A motor with its brake sticks out behind a robot's vertical axis. Enclose it, and carry the end of the moving cable chain on the same part.

Dimensions: down from the top cap's underside, back from the axis body's rear face, sideways from the centre line, positive to the right seen from the front.
- The axis body is 104 wide; the box butts against its rear face.
- Motor and brake: 57 square, centred 39 down, reaching 71 back. Their plugs sit on the underside and need 10 mm.
- Top cap: M3 screws at ±46.5, 8 and 71 back. A bottom plate uses the same pattern.
- Chain bracket on the rear: M4 at 29 and 39 to the right, 47 down.
- Motor, brake, sensor leads: one 18 mm opening in the rear, on the centre line, 74 down.
- Cable clip on the right side: M3, 23 down, 18 back.
- Up to 80 back and 110 down are free; the chain runs from 82 back.
- Yearly need: 300.

Three walls and four screw channels make a constant section, so I extrude it in 6063-T6 and saw off 90 mm lengths. A folded sheet box would need nuts or welded tabs for the end screws. Here four 8 mm bosses in the corners run the whole length and are simply tapped M3 at both ends.

The outside is 104 mm wide, flush with the axis body, and 77 mm deep. The rear wall's inner face is then 73 mm back, 2 mm behind the brake. The 90 mm length leaves about 23 mm below the motor for its plugs and the turn of their leads.

The side walls are 3 mm. The rear wall is 4 mm, because it takes the chain bracket's two M4 threads. An 18 mm hole on the centre line lets the leads in through a grommet. The clip's M3 thread goes into the right side wall.

CAD program (build123d, mm):

```python
"""Motor box.

x points up, with the top cap's underside at 641; y points left seen from the front, with 0 on the centre line;
z points forward, with the axis body's rear face at -39.
"""

import math
from build123d import *

BEAM_Z = 470
Z_X = -12
AXIS_HALF = 52
AXIS_BACK = -39
Z_TOP = 641
BOX_BOTTOM = 551
BOX_BACK = -116
BOX_WALL = 4
BOX_PORTS, BOX_HOLE = [(s * 46.5, z) for s in (-1, 1) for z in (-47, -110)], (567, 0)
CHAIN_PITCH = 27
CHAIN_H = 22
CHAIN_X = 115
CHAIN_TURNS = [0] * 11 + [10, 34, 39, 39, 29, 16, 6, 4, 3] + [0] * 3
CHAIN_Z = BEAM_Z + AXIS_HALF + CHAIN_H / 2
BOX_CLIP = (618, -57)
BRACKET_X = 26
BRACKET_SCREWS = (-9, 1)
BRACKET_DROP = 25
REAM_SHORT = 0.6  # a reamer stops this far from the drill's cone
COARSE = {3: 0.5, 4: 0.7, 5: 0.8, 6: 1, 8: 1.25, 12: 1.75}
PX, NX, PY, NY, PZ, NZ = (Vector(v) for v in ((1, 0, 0), (-1, 0, 0), (0, 1, 0), (0, -1, 0), (0, 0, 1), (0, 0, -1)))
ADD = Mode.ADD
CUT = Mode.SUBTRACT


def polar(r, degrees):
    return r * math.cos(math.radians(degrees)), r * math.sin(math.radians(degrees))


def symmetric(half):
    """An outline from its right half."""
    return [*half, *((-p[0], *p[1:]) for p in reversed(half))]


def outline(points, radius=0, mode=ADD):
    """A polygon in the open sketch; a point's third number is the radius of that corner."""
    flat = [p[:2] for p in points]
    if sum(a[0] * b[1] - a[1] * b[0] for a, b in zip(flat, flat[1:] + flat[:1])) < 0:
        flat.reverse()
    face = Face(Wire.make_polygon(flat))
    for x, y, *own in points:
        if r := (own[0] if own else radius):
            face = face.fillet_2d(r, [min(face.vertices(), key=lambda v: math.hypot(v.X - x, v.Y - y))])
    add(face, mode=mode)


def circles(points, d, mode=CUT):
    with Locations(*points):
        Circle(d / 2, mode=mode)


def hole(points, way, d, depth, pitch=0, blind=False, seat=None, sink=0, ream=False):
    """Drilled holes that enter at points. pitch: tapped; seat: a counterbore (d, depth); sink: a countersink's d."""
    r, core, past = d / 2, round(d - pitch - 0.2 * ream, 1) / 2, 3 * pitch + REAM_SHORT * ream
    mouth = [(seat[0] / 2, 0), (seat[0] / 2, seat[1]), (r, seat[1])] if seat else [(sink / 2, 0), (r, sink / 2 - r)] if sink else [(r, 0)]
    run_out = [(core, depth), (core, depth + past)] if blind and past else []
    tip = depth + (past + 0.6 * core if blind else 0)
    drill = Solid.revolve(Face(Wire.make_polygon([(x, 0, z) for x, z in [(0, 0), *mouth, (r, depth), *run_out, (0, tip)]])), 360, Axis.Z)
    with Locations(*(Plane(p, z_dir=way) for p in points)):
        add(drill, mode=CUT)


def tapped(points, way, m, depth, blind=False):
    hole(points, way, m, depth, COARSE[m], blind)


def chain_pins(turns):
    """x, z and heading at each pin of the cable chain, from the fixed end to the moving one."""
    x, z, heading, pins = CHAIN_X, CHAIN_Z, 180, []
    for turn in turns:
        heading -= turn
        pins.append((x, z, heading))
        dx, dz = polar(CHAIN_PITCH, heading)
        x, z = x + dx, z + dz
    return [*pins, (x, z, 0)]


CHAIN_END_X, CHAIN_END_Z, _ = chain_pins(CHAIN_TURNS)[-1]
BRACKET_Z = CHAIN_END_Z - CHAIN_H / 2


def motor_box_section():
    with BuildSketch(Plane.YZ.offset(BOX_BOTTOM)) as section:
        outline(symmetric([(AXIS_HALF, BOX_BACK, 2), (AXIS_HALF, AXIS_BACK), (AXIS_HALF - 3, AXIS_BACK), (AXIS_HALF - 3, BOX_BACK + BOX_WALL, 2)]), 0.5)
        circles(BOX_PORTS, 8, ADD)
    return section.sketch


with BuildPart() as part:
    extrude(motor_box_section(), Z_TOP - BOX_BOTTOM, dir=PX)
    for x, way in ((BOX_BOTTOM, PX), (Z_TOP, NX)):
        tapped([(x, y, z) for y, z in BOX_PORTS], way, 3, 8, blind=True)
    tapped([(BRACKET_Z - BRACKET_DROP, Z_X - BRACKET_X - x, BOX_BACK) for x in BRACKET_SCREWS], PZ, 4, BOX_WALL)
    hole([(*BOX_HOLE, BOX_BACK)], PZ, 18, BOX_WALL)
    tapped([(BOX_CLIP[0], -AXIS_HALF, BOX_CLIP[1])], PY, 3, 3)

result = part.part
```
